Inside a carriage that slides on a 17 mm tube, this part centres the carriage at either end of a stack of ring magnets and holds three rings: a split plastic bearing (19.4 mm outside, 7.8 long), a greased felt (22.2 mm, 2 thick) and a wiper with a 22.2 mm flange, 2 thick, outermost. From the stack's end face as datum, the carriage bore is 25 mm; at one end only, it narrows to 24 mm between 8.75 and 10.75 mm out, and this must stop the part. A retaining ring with a 19 mm hole closes the bore at 13.75 mm. Side load is about 530 N in a hard stop, and the stack can push with 200 N. Yearly need: 4,800, all alike.

The bearing's seat and the outside must share one axis, or the magnets would run off centre round the tube. I turn both in one chucking, from 6061, which is also non-magnetic beside the stack.

The outside is 24.96 mm and steps down to 23.9 mm at 8.75 mm. The step lands on the bore's shoulder at one end, and at the other the same piece simply slides in. Its 13.75 mm length reaches the retaining ring.

Inside, an 8 mm long seat gives the bearing 0.1 mm of float at each end. A 17.8 mm collar separates it from a 22.2 mm seat, 4 mm deep, for felt and wiper. The collar clears the tube by 0.4 mm a side, so no metal runs on it. A waist of 21.4 mm takes off 1.7 g and leaves 1 mm of wall.

CAD program (CadQuery, mm):

```python
"""Wear ring holder."""

import cadquery as cq

EDGE = 0.3  # broken edges and lead-ins
FINE_EDGE = 0.1  # edges of thin walls
SLIDER_L = 53.5
SLIDER_BORE = 25
SHOULDER_D = 24
SHOULDER_AT = 9
MAGNETS, MAGNET_T, YOKE_T = 3, 4, 1.5
POLE_PITCH = MAGNET_T + YOKE_T
STACK_L = MAGNETS * POLE_PITCH + YOKE_T
RING_SUNK = 0.8
RING_T = 3.2  # a ring nut, whose two full turns carry 1 kN at 10 MPa; the one at the end without a shoulder clamps holders and stack against the shoulder
HOLDER_D = SLIDER_BORE - 0.04
HOLDER_L = (SLIDER_L - STACK_L) / 2 - RING_SUNK - RING_T
BUSH_D = 19.4
BUSH_L = 8
HOLDER_NOSE_D, HOLDER_STEP_Z = SHOULDER_D - 0.1, (SLIDER_L - STACK_L) / 2 - SHOULDER_AT
HOLDER_HOLE, WIPER_SEAT_D = 17.8, 22.2
WAIST_D, WAIST_Z, WAIST_W = 21.4, 1.5, 5
FELT_T = 2
WIPER_T = 2
WIPER_Z = HOLDER_L - WIPER_T
FELT_Z = WIPER_Z - FELT_T


def half_section(*points):
    """A sketch to revolve about z, from (diameter, z) points."""
    return cq.Workplane("XZ").polyline([(d / 2, z) for d, z in points]).close()


def groove(root, z, width):
    """The section of an outside groove."""
    return half_section((root, z), (2 * root, z), (2 * root, z + width), (root, z + width))


holder = half_section(
    (BUSH_D + 2 * EDGE, 0), (HOLDER_D - 2 * EDGE, 0), (HOLDER_D, EDGE), (HOLDER_D, HOLDER_STEP_Z),
    (HOLDER_NOSE_D, HOLDER_STEP_Z), (HOLDER_NOSE_D, HOLDER_L - FINE_EDGE), (HOLDER_NOSE_D - 2 * FINE_EDGE, HOLDER_L),
    (WIPER_SEAT_D + 2 * EDGE, HOLDER_L), (WIPER_SEAT_D, HOLDER_L - EDGE), (WIPER_SEAT_D, FELT_Z),
    (HOLDER_HOLE, FELT_Z), (HOLDER_HOLE, BUSH_L), (BUSH_D, BUSH_L), (BUSH_D, EDGE),
).revolve(360, (0, 0, 0), (0, 1, 0))
holder = holder.cut(groove(WAIST_D, WAIST_Z, WAIST_W).revolve(360, (0, 0, 0), (0, 1, 0)))

result = holder
```
